Two cast walls, 10 mm thick and 110 mm apart inside, hang down either side of a breaker's contact stem and are open at the bottom. A block between them must guide the 12 mm tail of the stem's connector, in a bought bush of 14 mm outside diameter and 25 mm length, and tie the walls together. The tail slides 22 mm and pushes sideways with up to 0.5 kN. The walls end 16 mm below the block's middle. A crank and the end of its rod swing to within 48 mm in front of the stem's axis, and a rear wall stands 86 mm behind it. The stem must line up again after the block has been out for service. 1,200 a year, three per breaker.

Position matters more than strength, so I separate locating from clamping. Each end has one reamed 8 mm hole, 16 mm deep, for a dowel through the wall. Two M8 threads beside it, 32 mm in front and 37 mm behind, hold the walls tight and keep the block from turning about the dowels. The dowels sit 4 mm above the block's middle, and both seats are reamed in one jig so that they line up. The seats are blind, so a plain dowel pressed in flush with the wall could not be drawn, and the block would be locked in. I therefore fit stock dowels to ISO 8735, 8 x 24, with their M5 pull thread at the outer end, where a screw and a sleeve draw them. Each fills the 10 mm wall and reaches 14 mm into its seat.

The block is 110 mm long to fill the gap, 28 mm high for the 25 mm bush, and 91 mm wide. It reaches 43 mm forward, which leaves the rod's end 5 mm, and 48 mm back. I mill it on all sides from 6061-T6 flat bar. It cuts quickly, is light, and holds M8 threads 18 mm deep, while the bush takes the wear.

CAD program (OpenSCAD, mm):

```openscad
// Guide block.

$fn = 96;

COARSE = 1.25;  // M8
CORE = 6.8;     // M8
BRACKET_ROOM = 110;
BLOCK_Z = 872;
BLOCK_SCREWS = [-32, 37];
BLOCK_PIN_Z = 876;
BLOCK_X = [-43, 48];
BLOCK_H = 28;

room = BRACKET_ROOM / 2;
eps = 0.01;

// Blind threads; the core hole goes on for two and a half pitches and ends in the drill's point.
module tap(d, depth) {
    r = CORE / 2;
    end = depth + 2.5 * COARSE;
    rotate_extrude()
        polygon([[0, -eps], [d / 2, -eps], [d / 2, depth], [r, depth], [r, end], [0, end + 0.6 * r]]);
}

// Blind seats; the drill goes 1 deeper than the reamer.
module ream(d, depth) {
    r = d / 2 - 0.1;
    rotate_extrude()
        polygon([[0, -eps], [d / 2, -eps], [d / 2, depth], [r, depth], [r, depth + 1], [0, depth + 1 + 0.6 * r]]);
}

difference() {
    translate([BLOCK_X[0], -room, -BLOCK_H / 2])
        cube([BLOCK_X[1] - BLOCK_X[0], BRACKET_ROOM, BLOCK_H]);

    cylinder(d = 14, h = BLOCK_H + 2 * eps, center = true);

    for (hand = [-1, 1]) {
        for (x = BLOCK_SCREWS)
            translate([x, hand * room, 0])
                rotate([hand * 90, 0, 0])
                    tap(8, depth = 18);
        translate([0, hand * room, BLOCK_PIN_Z - BLOCK_Z])
            rotate([hand * 90, 0, 0])
                ream(8, depth = 16);  // for a dowel 8 x 24 with an M5 pull thread
    }
}
```
